- Keeps a helical gear wheel at its distance from a ball bearing on an 8.005 mm countershaft. Wheel, shaft and the bearing's inner ring turn together.
- On one side: the inner ring of a ball bearing 8 × 19 × 6, 11.5 mm across at its face. Only this ring may be touched.
- On the other side: the wheel's hub face, 14 mm across, 2.5 mm from the bearing.
- Around it: a fixed circlip in the housing, whose lugs reach in to 11.8 mm diameter.
- Thrust from the wheel: 28 N running, about 70 N at the start, plus the push when the wheel is pressed on.
- Runs in oil inside a sealed drum motor; 4,000 a year.

Two neighbours limit the outside: the bearing's inner ring, and the circlip lugs at 11.8 mm. At 11 mm the spacer clears the lugs by 0.4 mm all round and stays on the inner ring.

The bore is 8.1 mm, so it slides over the shaft. Its length is the given 2.5 mm, and both ends are faced because they set where the wheel runs.

The thrust decides nothing here. The end face has 43 mm², so 70 N is under 2 N/mm². Pressing the wheel on loads it far more. At the tightest fit, 0.023 mm, the push is about 9 kN. If all of it comes onto the spacer as the hub seats, the 37 mm² that touch between the neighbours' chamfers and the rim carry about 240 N/mm². Cold-drawn free-cutting steel yields at about 400 N/mm². That lets me use it unhardened, turned from cold-drawn bar. The oil protects it from rust, so it gets no coating, only tumbling to take off the burrs that could hold it out of square.

The part in OpenSCAD (millimetres):

```openscad
// Spacer.

$fn = 96;
eps = 0.01;

PEG_L = 22;
PINION_BEARING = [8, 19, 6];
WHEEL_HUB_L = 2;
SPACER_D = 11;
SPACER_BORE = 8.1;
GEARBOX_Z = 46;
GEARBOX_HUB_L = 34;
PINION_SEAT_Z = PEG_L + 3;  // the ball bearing lies 3 mm beyond the end of the drum's fixed shaft, which is pressed 22 mm into the gear housing
PINION_BEARING_Z = GEARBOX_Z + PINION_SEAT_Z;
SPACER_Z = PINION_BEARING_Z + PINION_BEARING[2];
WHEEL_Z = GEARBOX_Z + GEARBOX_HUB_L + 1.5;

SPACER_L = WHEEL_Z - WHEEL_HUB_L - SPACER_Z;

module spacer(bore, d, length) {
    difference() {
        cylinder(d = d, h = length);
        translate([0, 0, -eps])
            cylinder(d = bore, h = length + 2 * eps);
    }
}

spacer(SPACER_BORE, SPACER_D, SPACER_L);
```
